Air is leaking back past a fan, and this part has to block the gap. The datum is the fan's axis, on its inlet face. The fan is 40 square with a 38 bore and 3.5 holes at ±16. A steel wall stands 26.5 to the right of the axis.

Four leads, 0.9 in diameter, run through the gap side by side in pairs, between 21.6 and 22.6 right of the axis and 8.5 to 9.5 below it. The fan's lower right screw, M3 with a 7 mm washer, can clamp the part with about 420 N, and its length allows 4.5 of thickness. The upper right hole is free. Don't cover the bore. Pressure is only 250 Pa, but the air is at 60 °C and the material must be V-0. Quantity: 100,000 a year.

With only 250 Pa on it, the clamp and not the air sets the strength. The baffle is a plate 3 thick in PC-ABS V0, injection moulded. Under the washer the pressure is 420 / 29.4 = 14 MPa; creep at 60 °C is to be tested.

The plate covers the fan's full 40 height and runs from 11.3 to 26.1 right of the axis. That leaves 0.4 to the wall, so it drops in without scraping. Its inner side is cut to the 38 bore.

One screw alone would let it turn. A peg of 3.3, 4 long, enters the free upper hole and stops that. The screw passes a 3.4 hole.

The leads lie in a notch 2.4 high that is open toward the wall, so they are laid in from the side and needn't be threaded. The outline and the peg have 1 degree of draft.

The model, in CadQuery:

```python
"""Baffle, about the fan's axis on its inlet face: x to the right as seen from the fan's outlet, y down, z away from the fan."""

import cadquery as cq

FAN = 40
FAN_PITCH = 32
FAN_BORE = 38
FAN_X = 21.7
CORNER = FAN_PITCH / 2
W = 49
T = 0.8
M3_CLEAR = 3.4
BAFFLE_T, BAFFLE_X, BAFFLE_R, BAFFLE_EDGE = 3, (11.3, W - T - 0.4 - FAN_X), 3, 0.4
PEG_D, PEG_L, LEAD_NOTCH, LEAD_X, LEAD_Z = 3.3, 4, 2.4, 21.6, -9
DRAFT = 1

outline = (
    cq.Sketch()
    .push([((BAFFLE_X[0] + BAFFLE_X[1]) / 2, 0)])
    .rect(BAFFLE_X[1] - BAFFLE_X[0], FAN)
    .reset()
    .vertices("<X")
    .fillet(BAFFLE_R)
    .reset()
    .circle(FAN_BORE / 2, mode="s")
    .clean()
    .reset()
    .vertices(
        cq.selectors.BoxSelector(
            (BAFFLE_X[0] - 0.1, -CORNER, -1), (BAFFLE_X[0] + 0.1, CORNER, 1)
        )
    )
    .fillet(0.5)
    .reset()
    .push([(BAFFLE_X[1], -LEAD_Z)])
    .slot(2 * (BAFFLE_X[1] - LEAD_X), LEAD_NOTCH, mode="s")
    .reset()
)

baffle = (
    cq.Workplane("XY")
    .placeSketch(outline)
    .extrude(BAFFLE_T, taper=DRAFT)
    .faces(">Z")
    .edges()
    .fillet(BAFFLE_EDGE)
    .faces(">Z")
    .workplane(origin=(CORNER, CORNER, 0))
    .hole(M3_CLEAR)
)

peg = (
    cq.Workplane("YX", origin=(CORNER, -CORNER, 0))
    .circle(PEG_D / 2)
    .extrude(PEG_L, taper=DRAFT)
)

result = baffle.union(peg)
```
